The folding front rotor arm on the left of a wall-washing drone, seen from ahead of its nose (the drone's own right), is hinged and locked to the body by this part, which takes 75 N of upward thrust 266 mm beyond the joint; 100 a year are needed, for wet outdoor use. From the centre of the joint face, x outward along the arm, the body's two plates lie 19.5 mm above and below, each with M3 screws at x = -72 and -110, 18 mm either side. The arm brings a 34 mm round face, a 14 mm thick hinge lug on a 5 mm pin with a 9 mm collar, 24 mm from the centre and rolled 32 degrees about x so that the arm folds 146 degrees back and down, and opposite it an M4 swing bolt at 21.7 mm, whose cam pulls with 1,200 N on a 1.5 mm hard plate with its rear face at x = -7.5; a 24.9 mm cable socket sits inside.

Joint, neck and body block have to stay in line under load, so I mill them as one piece of 6061 and anodise it.

At the block's face, 66 mm behind the joint, the moment is 75 N x 0.332 m = 24.9 N m. A 33 mm neck with a 25 mm bore has a section modulus of 2,366 mm³, which gives 10.5 MPa. The bore takes the cable socket.

The block is 50 x 44 mm and fills the 39 mm between the plates. It is pocketed right through, leaving thick corners for the M3 threads and 2 mm side walls between them.

Fork and catch are rolled together by 32 degrees. The fork's gap is 14.2 mm, 0.2 mm more than the lug, and its slot is 19.6 mm deep, so the arm's rib meets the edge at 146 degrees. The catch is 6 mm thick with a 2.1 mm root radius, because it carries the whole draw.

The model, in build123d:

```python
"""Left front root, left as seen from ahead of the nose."""

import functools
import math
from collections import namedtuple
from build123d import *

PITCH = {2.5: 0.45, 3: 0.5, 4: 0.7, 5: 0.8, 6: 1}
LEAD = 0.4  # chamfer at the mouth of a seat
PLATE = 1.5
BELLY_Z = 262
SEAM_Z = 304
FLOOR_Z = BELLY_Z + PLATE
MID_Z = SEAM_Z - PLATE
Arm = namedtuple("Arm", "x y heading z stub reach sleeve fold hand roll")
ARM = {
    "front": Arm(106, -336, -40, 283, 66, 332, 74, 146, -1, 32),
    "mid": Arm(139, 56, -5.5, 329, 22, 425, 46, 93, 1, 0),
    "rear": Arm(127, 154, 64, 329, 22, 425, 46, 140, 1, 38),
}
SLEEVE_D = 34
WIRE_BORE = 25
FORK_L, NECK_STUB, BORE_LEAD = 22, 33, 1
HINGE_Y, KNUCKLE_R, LUG_Z, FORK_Z, FORK_PLAY, FORK_LEAD = -24, 6, 6, 13, 0.2, 0.8
PIN_D = 5
PIN_COLLAR = 9
BUSH_FLANGE = (11, 1)
BLEND = 4.2
FORK_GAP, KNUCKLE_IN = LUG_Z + BUSH_FLANGE[1], HINGE_Y + KNUCKLE_R - 0.5
PAD_Z = 7
DRAW_Y = 21.7
CATCH_X = -6
CATCH_Y = 24
CATCH_FLOOR = 15.6
CATCH_SLOT = 4.6
CATCH_ROOT = 2.1  # the catch carries the whole draw, so its root is round
FRONT_BLOCK, FRONT_HOLES = (50, 44), [(x, y) for x in (-6, -44) for y in (-18, 18)]
ADD, CUT, KEEP = Mode.ADD, Mode.SUBTRACT, Mode.INTERSECT


def level(z):
    return Plane.XY.offset(z)


def across(x):
    """Sketch plane (y, z) at x, facing +x."""
    return Plane.YZ.offset(x)


def facing(y):
    """Sketch plane (x, z) at y, facing -y."""
    return Plane.XZ.offset(-y)


def outline(points, plane=Plane.XY, radius=0):
    """A polygon as a face on the plane; a third number on a point rounds that corner."""
    spots, edges, ends = [Vector(p[:2]) for p in points], [], []
    for k, corner in enumerate(spots):
        back, on = (spots[k - 1] - corner).normalized(), (spots[(k + 1) % len(spots)] - corner).normalized()
        r, half = points[k][2] if len(points[k]) > 2 else radius, math.radians(back.get_angle(on)) / 2
        ends.append([corner + way * (r / math.tan(half)) for way in (back, on)])
        edges.append([Edge.make_three_point_arc(ends[k][0], corner + (back + on).normalized() * (r / math.sin(half) - r), ends[k][1])] if r else [])
    for k, arc in enumerate(edges):
        start, end = ends[k][1], ends[(k + 1) % len(spots)][0]
        arc += [Edge.make_line(start, end)] if (end - start).length > 1e-6 else []
    face = Face(Wire([e for run in edges for e in run]))
    return plane * (face if face.normal_at().Z > 0 else -face)


def prism(points, plane, amount, mode=ADD, radius=0):
    extrude(outline(points, plane, radius), amount, dir=plane.z_dir, mode=mode)


def block(plane, u, v, amount, mode=ADD, radius=0):
    prism([(u[0], v[0]), (u[1], v[0]), (u[1], v[1]), (u[0], v[1])], plane, amount, mode, radius)


def pegs(plane, spots, diameter, amount, mode=ADD):
    with BuildSketch(plane) as sketch:
        with Locations(*spots):
            Circle(diameter / 2)
    extrude(sketch.sketch, amount, dir=plane.z_dir, mode=mode)


def holes(plane, spots, diameter, amount):
    pegs(plane, spots, diameter, amount, CUT)


def tapped(plane, spots, size, amount):
    """Blind threads with their deeper core holes."""
    holes(plane, spots, size, amount)
    holes(plane, spots, size - PITCH[size], amount + math.copysign(3 * PITCH[size], amount))


def lead_in(plane, spots, diameter, way, size=LEAD):
    """Chamfers the mouths of bores that run along (1) or against (-1) the plane's normal."""
    r = diameter / 2
    for x, y in spots:
        mouth = Plane(plane.from_local_coords((x, y)), z_dir=plane.z_dir * way)
        add(Solid.make_cone(r + size, r - 0.2, size + 0.2, mouth), mode=CUT)


def span(width, at=0):
    return at - width / 2, at + width / 2


O = [(0, 0)]
FRAME_LOW = MID_Z - FLOOR_Z


def barrel(x, rib_z, pad_y):
    """The section of stub and sleeve: a round with the hinge rib and the latch pad."""
    with BuildSketch(across(x)) as sketch:
        Circle(SLEEVE_D / 2)
        Rectangle(KNUCKLE_R - HINGE_Y, 2 * rib_z, align=(Align.MAX, Align.CENTER))
        Rectangle(pad_y, 2 * PAD_Z, align=(Align.MIN, Align.CENTER))
        fillet([v for v in sketch.vertices() if abs(math.hypot(v.X, v.Y) - SLEEVE_D / 2) < 0.01 and abs(v.Y) > 1], BLEND)
    return sketch.sketch


def knuckle(way, z, height):
    """The half round that reaches past the parting face."""
    with BuildSketch(level(z)) as sketch:
        with Locations((0, HINGE_Y)):
            Circle(KNUCKLE_R)
        with Locations((way * KNUCKLE_R, KNUCKLE_IN)):
            Rectangle(2 * KNUCKLE_R, 3 * KNUCKLE_R, align=(Align.CENTER, Align.MAX), mode=KEEP)
    extrude(sketch.sketch, height)


def fold_stop(kind):
    """Depth of the fork's slot: the sleeve's rib meets its edge when the arm is folded."""
    return KNUCKLE_R * math.tan(math.radians(ARM[kind].fold / 2))


FORK_SLOT = (-FORK_GAP, FORK_GAP + FORK_PLAY)


def catch_slot(plane, amount):
    block(plane, (DRAW_Y - CATCH_SLOT / 2, 32), span(CATCH_SLOT), amount, CUT, CATCH_SLOT / 2)


@functools.cache
def fork(kind):
    """Stub, fork and latch catch, common to all arm roots."""
    with BuildPart() as part:
        extrude(barrel(0, FORK_Z, CATCH_Y), -FORK_L)
        knuckle(1, -FORK_Z, 2 * FORK_Z)
        block(across(-fold_stop(kind)), (-35, -14), FORK_SLOT, 30, CUT, 3.1)
        low, high = FORK_SLOT
        prism([(KNUCKLE_R - FORK_LEAD, low), (KNUCKLE_R, low - FORK_LEAD), (KNUCKLE_R, high + FORK_LEAD), (KNUCKLE_R - FORK_LEAD, high)], facing(KNUCKLE_IN), 12, CUT)
        prism([(-FORK_L, CATCH_FLOOR), (CATCH_X, CATCH_FLOOR, CATCH_ROOT), (CATCH_X, 30), (-FORK_L, 30)], level(-12), 24, CUT)
        catch_slot(across(0), CATCH_X)
        holes(level(-FORK_Z), [(0, HINGE_Y)], PIN_D, 2 * FORK_Z)
        holes(level(0), [(0, HINGE_Y)], PIN_COLLAR, FORK_Z)
        lead_in(level(FORK_Z), [(0, HINGE_Y)], PIN_COLLAR, -1)
        lead_in(across(0), O, WIRE_BORE, -1, BORE_LEAD)
    return Rot(ARM[kind].roll, 0, 0) * part.part


hand = 1

face, (length, width), stub = -ARM["front"].stub, FRONT_BLOCK, fork("front")
with BuildPart() as part:
    add(stub)
    pegs(across(face), O, NECK_STUB, -face - FORK_L)
    block(level(-FRAME_LOW / 2), (face - length, face), span(width), FRAME_LOW)
    cross = [(-3, 13.5), (-10.5, 13.5), (-10.5, 20), (-39.5, 20), (-39.5, 13.5), (-48, 13.5)]
    prism([(face + x, s * y) for s in (1, -1) for x, y in cross[::s]], level(-FRAME_LOW / 2), FRAME_LOW, CUT, 3.2)
    holes(across(0), O, WIRE_BORE, face - length)
    for s in (1, -1):
        tapped(level(s * FRAME_LOW / 2), [(face + x, y) for x, y in FRONT_HOLES], 3, -s * 8)
    if hand < 0:
        mirror(about=Plane.XZ, mode=Mode.REPLACE)

result = part.part
```
